Where the lead leaves the underside of an outdoor servo, a sleeve must keep water out and save the lead from a sharp bend. The lead is flat, with three cores of 1.3 mm side by side at 1.3 mm pitch. It passes a rounded opening of 3.2×6.4 mm, corner radius 1.1 mm, in a 1 mm aluminium floor; inside, a circuit board lies 1.85 mm above the floor and the end wall is 2.95 mm from the opening's centre, while outside there is 8.9 mm of depth. The sleeve is fitted from outside by hand, then the lead is bonded into it so that it takes any pull. 5,000 a year.

Sealing, bending and snapping in all ask for a soft part, so the sleeve is moulded in rubber, with a blade forming the passage. The rubber is chloroprene (CR), which stands the weather. NBR would miss that need: outdoors, ozone cracks it where it is held stretched, and the cores stretch the passage by 13% (1.3 / 1.15).

The neck is 0.12 mm larger than the opening on every side, and this squeeze is the seal. A flange inside, 4.2 × 7.2 mm and 0.8 mm high, holds it in; it stays 1 mm below the board, and its 0.3 mm chamfer helps it through the opening. A 1.2 mm collar outside stops it from going too far.

The passage is three joined rounds of 1.15 mm. Each grips its 1.3 mm core, so water finds no gap between cores, and the bond has a large surface.

Below the collar, a barrel-shaped boot up to 3.6 mm thick carries on to 5.4 mm from the floor. It moves the bend away from the metal edge and fits well within the depth outside.

The part in FreeCAD (millimetres):

```python
"""Cable sleeve, moulded in chloroprene rubber (CR)."""

import math

import FreeCAD as App
import Part
from FreeCAD import Vector

LEAD_IN = 0.3  # chamfer on the flange's inner rim
BASE_FLOOR = 1
SLEEVE_L = 5.4
COLLAR_X, COLLAR_Y, COLLAR_H, COLLAR_R = 4.2, 7.6, 1.2, 0.6
BOOT_X, BOOT_EDGE_X, BOOT_Y, CORE_D = 3.6, 2.7, 6.6, 1.3
SLEEVE_EDGE_R = 0.3
NECK_X, NECK_Y, NECK_R, FLANGE_H = 3.2, 6.4, 1.1, 0.8
NECK_SQUEEZE, PASSAGE_D, PASSAGE_WEB = 0.12, 1.15, 0.4  # the sleeve seals in the base and grips each core


def rounded_box(x, y, r, z, h):
    """A box centred on the z axis, from z up, with round upright edges."""
    box = Part.makeBox(x, y, h, Vector(-x / 2, -y / 2, z))
    return box.makeFillet(r, [e for e in box.Edges if e.BoundBox.ZLength > h / 2])


def edges_at(shape, z):
    """The edges that lie at height z."""
    return [e for e in shape.Edges if abs(e.CenterOfMass.z - z) < 1e-4]


def passage():
    """The way of the flat lead through the sleeve: a round for each core."""
    z, h = -SLEEVE_L - 1, 2 * SLEEVE_L + 2
    web = Part.makeBox(PASSAGE_WEB, 2 * CORE_D, h, Vector(-PASSAGE_WEB / 2, -CORE_D, z))
    rounds = [Part.makeCylinder(PASSAGE_D / 2, h, Vector(0, y, z)) for y in (-CORE_D, 0, CORE_D)]
    return web.multiFuse(rounds).removeSplitter()


def boot_outline(z):
    """Barrel outline with bowed flanks, straight ends and round corners."""
    half_x, half_y = BOOT_X / 2, BOOT_Y / 2
    bow = (BOOT_X - BOOT_EDGE_X) / 2
    flank_r = (half_y**2 + bow**2) / (2 * bow)
    flank_x = half_x - flank_r  # centre of the right flank's arc

    # Centre of the corner's round, and its direction from the flank's centre
    corner_y = half_y - COLLAR_R
    reach = math.sqrt((flank_r - COLLAR_R) ** 2 - corner_y**2)
    corner_x = flank_x + reach
    angle = math.atan2(corner_y, reach)
    mid = (angle + math.pi / 2) / 2

    start_x = corner_x + COLLAR_R * math.cos(angle)
    start_y = corner_y + COLLAR_R * math.sin(angle)
    mid_x = corner_x + COLLAR_R * math.cos(mid)
    mid_y = corner_y + COLLAR_R * math.sin(mid)

    # Half the way round, from the right flank to the far end
    edges = [
        Part.Arc(Vector(start_x, -start_y, z), Vector(half_x, 0, z), Vector(start_x, start_y, z)).toShape(),
        Part.Arc(Vector(start_x, start_y, z), Vector(mid_x, mid_y, z), Vector(corner_x, half_y, z)).toShape(),
        Part.LineSegment(Vector(corner_x, half_y, z), Vector(-corner_x, half_y, z)).toShape(),
        Part.Arc(Vector(-corner_x, half_y, z), Vector(-mid_x, mid_y, z), Vector(-start_x, start_y, z)).toShape(),
    ]
    # The other half is the same, turned about the z axis
    edges += [e.rotated(Vector(0, 0, 0), Vector(0, 0, 1), 180) for e in edges]
    return Part.Face(Part.Wire(edges))


# Collar outside, neck in the base's floor, flange inside
collar = rounded_box(COLLAR_X, COLLAR_Y, COLLAR_R, -COLLAR_H, COLLAR_H)
collar = collar.makeFillet(SLEEVE_EDGE_R, edges_at(collar, -COLLAR_H))
neck = rounded_box(
    NECK_X + 2 * NECK_SQUEEZE, NECK_Y + 2 * NECK_SQUEEZE, NECK_R + NECK_SQUEEZE, 0, BASE_FLOOR
)
flange = rounded_box(COLLAR_X, COLLAR_Y - 0.4, NECK_R, BASE_FLOOR, FLANGE_H)
flange = flange.makeChamfer(LEAD_IN, edges_at(flange, BASE_FLOOR + FLANGE_H))
sleeve = collar.fuse(neck).fuse(flange).removeSplitter()

# Barrel-shaped boot
boot = boot_outline(-SLEEVE_L).extrude(Vector(0, 0, SLEEVE_L))
boot = boot.makeFillet(SLEEVE_EDGE_R, edges_at(boot, -SLEEVE_L))
sleeve = sleeve.fuse(boot).removeSplitter()

# Passage that grips the flat lead
sleeve = sleeve.cut(passage()).removeSplitter()

result = sleeve
Part.show(result)
```
